We need a tub to hold the battery and power gear low in a greenhouse robot, safe from splashes and leaves. Five a year.

Datum: top of the two lengthwise rails, on the centre line, at the middle of the front cross bar; y runs rearward. The rails are centred at x ±165, with slots for M6. Cross bars leave y 20 to 770 free. Above, 223.3 up, are side beams from x ±225 outward and cross beams centred at y 80 and 702, all 40 wide. The battery must lift out between them.

The battery is 400 x 170 x 205, 17 kg, centred at y 570. Its straps screw into the rails at x ±165, y 468 and 672. Two stops, one at each end of it, take M5 screws from below at x ±212, y 545 and 595. Nine boxes, 4 kg in all, take M4 screws from below to the electrical layout. An M6 earth stud for the inverter stands at x 90, y 95. They give off 105 W. Allow for a 120 mm fan blowing 60 m³/h, a filter at each end, and six cable grommets for 30 mm holes.

The tub must be light, closed at the sides and open to the hatch. I cut it from 1.2 mm 5052-H32, which bends without cracking, and fold up four walls, with a 1 mm relief at each corner. The folded walls don't meet: by itself each corner is open by 3.1 mm over its full height, and would let splashes in. So before any gear goes in, I close each from floor to rim with polyurethane sealant, laid from inside against tape on the outside and lapping 5 mm onto both walls. The tape comes off when the sealant has cured.

It measures 464 x 642 mm outside. The side walls stand 7 mm outside the beams' inner faces, so the hatch opening stays clear and the frame covers their edges. At 222 mm high they stop 1.3 mm below it.

Thin sheet is enough for the floor because the 400 mm battery spans both rails: its 167 N goes straight down into them. The strap holes sit over the rails too, so the straps don't pull on the sheet.

Each end wall has a 114 mm opening with four screw holes on a 105 mm square. At 60 m³/h the air warms by about 5 K. Two 4.5 mm holes near the ends drain the floor.

The part in CadQuery (millimetres):

```python
"""Tray. A floor on z = 0 with four walls bent up, and a relief in each corner. y = 0 lies 40 in front of the brief's datum, so every y here is 40 more than in the brief."""

import math
import cadquery as cq

X, Y, Z = cq.Vector(1, 0, 0), cq.Vector(0, 1, 0), cq.Vector(0, 0, 1)
SIDES = (1, -1)  # aisle side, crop side
CLEAR = {3: 3.4, 4: 4.5, 5: 5.5, 6: 6.6, 8: 9}  # clearance holes
POST_X = 245
BAY = 2 * POST_X - 40  # clear width between the side beams
DECK_BAR_YS = (120, 742)
AXLE_Z = 150
PILLOW_H = 33.3
LOW_TOP = AXLE_Z - PILLOW_H
BEARING_X = 165  # the rails' centre lines
TRAY_T, TRAY_R, TRAY_X, TRAY_Y = 1.2, 1.2, BAY / 2 + 7, (DECK_BAR_YS[0] - 10, DECK_BAR_YS[1] + 10)
TRAY_H = 222
TRAY_HOLES = [(a * BEARING_X, y) for a in SIDES for y in (128, 737)]
TRAY_DRAINS = [(0, 130), (0, 730)]
TRAY_PORTS = {f"{side} {wall}": port for side, a in zip(("aisle", "crop"), SIDES) for wall, port in (
    ("front", (cq.Vector(a * 150, TRAY_Y[0], 250), -Y)),
    ("side", (cq.Vector(a * TRAY_X, 500, 236), X * a)),
    ("rear", (cq.Vector(a * 200, TRAY_Y[1], 200), Y)))}
FAN_PORT = 114
FAN_HOLES = [(a * 52.5, b * 52.5) for a in SIDES for b in SIDES]
VENTS = [(cq.Vector(0, y, 240), Y * a) for y, a in zip(TRAY_Y[::-1], SIDES)]
BATTERY = (400, 170, 205)
BATTERY_Y = 610
STRAP_SCREW = 102
STRAP_HOLES = [(a * BEARING_X, BATTERY_Y + b * STRAP_SCREW) for a in SIDES for b in SIDES]
BATTERY_STOP_X = BATTERY[0] / 2 + 12
BATTERY_STOP_HOLES = [(a * BATTERY_STOP_X, BATTERY_Y + b * 25) for a in SIDES for b in SIDES]
EARTH_AT = (90, 135)
TRAY_GEAR = {  # size, places
    "Inverter": ((250, 140, 70), [(-60, 215)]),
    "Blower relay": ((45, 58, 26), [(200, 220)]),
    "Fuse holder": ((36, 90, 34), [(200, 430)]),
    "Logic fuse": ((18, 50, 28), [(125, 440)]),
    "Contactor": ((46, 62, 70), [(200, 325), (130, 325)]),
    "Precharge unit": ((40, 60, 30), [(70, 335)]),
    "Bus bar": ((44, 130, 36), [(-200, 390)]),
    "Wheel driver": ((130, 150, 40), [(-55, 385)]),
}
FLOOR_PORT_D = 30


def gear_feet(size):
    """Two M4 holes in the base of a bought box."""
    return [(0, a * size[1] / 4) for a in SIDES] if size[1] >= size[0] else [(a * size[0] / 4, 0) for a in SIDES]


def gear_holes(table):
    return [(x + u, y + v) for size, places in table.values() for x, y in places for u, v in gear_feet(size)]


def wall_holes(d, at, out, places):
    """Cutters through a wall, from its outer face inwards."""
    plane = cq.Plane(at - Z * LOW_TOP, Z.cross(out), out)
    return cq.Workplane(plane).pushPoints(places).circle(d / 2).extrude(-TRAY_T)


bend, (front, rear) = TRAY_R + TRAY_T, TRAY_Y
x, y0, y1, relief = TRAY_X - bend, front + bend, rear - bend, 1  # the open corners are closed with sealant after folding
middle = (0, (y0 + y1) / 2, 0)
tub = (
    cq.Workplane("XY", origin=middle)
    .rect(2 * x, y1 - y0 - 2 * relief)
    .extrude(TRAY_T)
    .union(cq.Workplane("XY", origin=middle).rect(2 * (x - relief), y1 - y0).extrude(TRAY_T))
)

s = math.sqrt(0.5)
for start, out, length in (
    ((x, y1, 0), X, y1 - y0),
    ((-x, y0, 0), -X, y1 - y0),
    ((x, y0, 0), -Y, 2 * x),
    ((-x, y1, 0), Y, 2 * x),
):
    wall = (
        cq.Workplane(cq.Plane(start, out, out.cross(Z)))
        .workplane(offset=relief)
        .moveTo(0, 0)
        .threePointArc((bend * s, bend - bend * s), (bend, bend))
        .lineTo(bend, TRAY_H)
        .lineTo(TRAY_R, TRAY_H)
        .lineTo(TRAY_R, bend)
        .threePointArc((TRAY_R * s, bend - TRAY_R * s), (0, TRAY_T))
        .close()
        .extrude(length - 2 * relief)
    )
    tub = tub.union(wall)

for d, places in (
    (6.6, TRAY_HOLES + STRAP_HOLES + [EARTH_AT]),
    (5.5, BATTERY_STOP_HOLES),
    (4.5, gear_holes(TRAY_GEAR) + TRAY_DRAINS),
):
    tub = tub.cut(cq.Workplane("XY").pushPoints(places).circle(d / 2).extrude(TRAY_T))

for at, out in TRAY_PORTS.values():
    tub = tub.cut(wall_holes(FLOOR_PORT_D, at, out, [(0, 0)]))
for d, places in ((FAN_PORT, [(0, 0)]), (CLEAR[4], FAN_HOLES)):
    for at, out in VENTS:
        tub = tub.cut(wall_holes(d, at, out, places))

result = tub
```
